- Keeps the top and bottom skins of a drone's inner wing apart near the trailing edge, where a hand would otherwise dent them. The same piece should serve left and right: 200 a year.
- Distances run ahead of the trailing edge and outboard from the wing root.
- The skins' inner faces are flat here. They are 0.4 apart at the trailing edge and open by 0.235 for each mm forward: 0.2 on top, 0.035 below.
- Ribs face each other at 24 and 296 from the root. The skins slide about 1 mm over the inner rib as the temperature changes.
- A 12 mm tube crosses ahead, its rear surface 74 from the trailing edge at the root and 64 at the outer rib.
- Air load averages under 1 kPa. -20 to 45 °C.

Both skins are flat in this region and the taper is the same all along, so the filler can be a plain wedge of constant section. That makes it a sawing job: rigid foam, ripped as a bevelled strip and cut to length, with no mould. With a constant section and square ends it is its own mirror image, so one piece fits either wing.

It is 36 mm wide, from 20 to 56 mm ahead of the trailing edge. Nearer the edge it would thin below its 4.9 mm and crumble in handling. Its front face is 13.3 mm high and stays about 8 mm clear of the tube at the outer rib, where the gap is smallest. The thickness leaves 0.1 mm for glue under each skin.

At 266 mm long it leaves 6 mm in all between the ribs, so it can travel with the skins without touching the inner one.

The part in build123d (millimetres):

```python
"""Trailing core. x runs along the piece from its middle, not from the wing root; y runs aft and z up from the trailing edge, so the piece lies at negative y."""

import math
from dataclasses import dataclass
from build123d import *

GLUE = 0.1
ROOT_X = 100
WING_EDGE = (618, 231)
INCIDENCE = 2
DIHEDRAL = 0.75
SKIN = 0.6
EDGE = 0.8
CLARK_TOP = [(70, 6.0), (61, 7.3), (51, 8.3), (41, 8.85), (31, 8.9), (20, 8.2), (12, 6.7), (6, 4.75), (2.5, 2.9), (0.7, 1.4)]
CLARK_UNDER = [(0.7, -1.15), (2.5, -2.0), (6, -2.55), (12, -2.8), (20, -2.79)]
WING_TIP_ROWS = [(0, 0, 0, 173, 0), (25, 0.3, 2, 170, 1), (50, 3, 11, 167, 2), (72, 9, 24, 163, 4), (90, 19, 35, 153, 6), (106, 31, 41, 132, 8), (118, 42, 44, 98, 10), (126, 50, 45, 55, 11), (130, 54, 45, 18, 12)]  # out, up, slope, chord, edge forward
AILERON_FROM, AILERON_CHORD, AILERON_RANGE, AILERON_SERVO = 525, 44, (-28, 22), 600
HINGE_GAP = 1
FLAP_END_GAP = 1.5
HINGE_DEPTH = 3.8
AILERON_HINGES = (4, 146)
CORE_AFT = -20
TRAILING_CORE = (-56, 266)  # front edge and length, behind the 12 mm tube
LINK = 40


def bar(start, end, d):
    way = Vector(end) - Vector(start)
    return Solid.make_cylinder(d / 2, way.length, Plane(start, z_dir=way))


def inward(points, inset):
    """An anticlockwise run of points, less its two ends, moved in by inset."""
    moved = []
    for before, here, after in zip(*([Vector(p) for p in points[k:]] for k in range(3))):
        way = sum((v / v.length**2 for v in (here - before, after - here)), Vector()).normalized()
        moved.append(here + Vector(-way.Y, way.X) * inset)
    return moved


@dataclass(frozen=True, eq=False)
class Panel:
    """A straight-tapered wing or tail panel. Its own x runs outboard, y aft and z up, from the root's trailing edge."""
    place: Location
    length: float
    root_chord: float
    tip_chord: float
    edge_forward: float  # of the trailing edge, at the tip
    top: list
    under: list
    flap_from: float
    flap_chord: float
    servo_at: float
    travel: tuple
    hinges: tuple

    def chord(self, x):
        return self.root_chord + (self.tip_chord - self.root_chord) * x / self.length

    def edge(self, x):
        return -self.edge_forward * x / self.length

    def slope(self, side):
        """Of the straight run to the trailing edge, on top (1) or underneath (-1)."""
        share, height = self.top[0] if side > 0 else self.under[-1]
        return abs(height) / (100 - share)

    def flank(self, side, y, inset=0.0):
        return y, side * (EDGE - y * self.slope(side) - inset * math.hypot(1, self.slope(side)))

    def nose(self, chord, inset=0.0):
        spot = lambda share, height: ((share / 100 - 1) * chord, height / 100 * chord + math.copysign(EDGE, height) * min(share / 12, 1))
        return inward([(0, EDGE), *(spot(*p) for p in self.top), (-chord, 0), *(spot(*p) for p in self.under), (0, -EDGE)], inset)

    def foil(self, chord, inset=0.0, aft=0.0):
        """A section in the XY plane with its trailing edge at the origin, cut off square at aft."""
        points = self.nose(chord, inset)
        top, under = (Vector(self.flank(side, max(aft, end.X + 1), inset)) for side, end in ((1, points[0]), (-1, points[-1])))
        nose = Edge.make_spline(points, [(points[0] - top).normalized(), (under - points[-1]).normalized()])
        return Wire([Edge.make_line(top, points[0]), nose, Edge.make_line(points[-1], under), Edge.make_line(under, top)])

    def body(self, start, end, inset=0.0, aft=0.0):
        return Solid.make_loft([Plane((x, self.edge(x), 0), x_dir=(0, 1, 0), z_dir=(1, 0, 0)) * self.foil(self.chord(x), inset, aft) for x in (start, end)], ruled=True)

    def on_edge(self, x):
        """A place on the trailing edge, with its x along it."""
        return Pos(x, self.edge(x), 0) * Rot(0, 0, -math.degrees(math.atan2(self.edge_forward, self.length)))

    @property
    def cut(self):
        """Where the skins end ahead of the control surface."""
        return -self.flap_chord - HINGE_GAP

    @property
    def flap_length(self):
        return round(self.length - self.flap_from - 2 * FLAP_END_GAP)

    @property
    def flap(self):
        """Amid the control surface's trailing edge."""
        return self.on_edge(self.flap_from + 1) * Pos(self.flap_length / 2, 0, 0)

    @property
    def pivot(self):
        """The hinge line, amid the gap, in (y, z)."""
        y, top = self.flank(1, self.cut + HINGE_GAP / 2)
        return y, top - HINGE_DEPTH

    def hinge_places(self):
        """In the control surface's coordinates, with x along the hinge line and y toward the trailing edge."""
        (y, z), (count, pitch) = self.pivot, self.hinges
        return [Pos((k - (count - 1) / 2) * pitch, y, z) * Rot(math.degrees(math.atan2(-z, -y)), 0, 0) for k in range(count)]

    @property
    def servo(self):
        return self.on_edge(self.servo_at) * Pos(0, *self.flank(-1, self.cut + HINGE_GAP / 2)) * Rot(math.degrees(math.atan(self.slope(-1))), 0, 0) * Pos(0, -LINK, 0)

    def station(self, x):
        """The place of a flat rib."""
        return self.place * Plane((x, self.edge(x), 0), x_dir=(0, 1, 0), z_dir=(1, 0, 0)).location


WING = Panel(Pos(ROOT_X, *WING_EDGE) * Rot(0, -DIHEDRAL, 0) * Rot(-INCIDENCE, 0, 0), 1020, 286, WING_TIP_ROWS[0][3], 33, CLARK_TOP, CLARK_UNDER, AILERON_FROM, AILERON_CHORD, AILERON_SERVO, AILERON_RANGE, AILERON_HINGES)


def trailing_section():
    return [WING.flank(side, y, SKIN + GLUE) for side, y in ((1, CORE_AFT), (1, TRAILING_CORE[0]), (-1, TRAILING_CORE[0]), (-1, CORE_AFT))]


section = trailing_section()
length = TRAILING_CORE[1]
holes = ()

with BuildPart() as piece:
    with BuildSketch(Plane.YZ):
        Polygon(*section, align=None)
    extrude(amount=length / 2, both=True)
    for mouth, way, d, depth in holes:
        add(bar(mouth, mouth + way * depth, d), mode=Mode.SUBTRACT)

result = piece.part
```
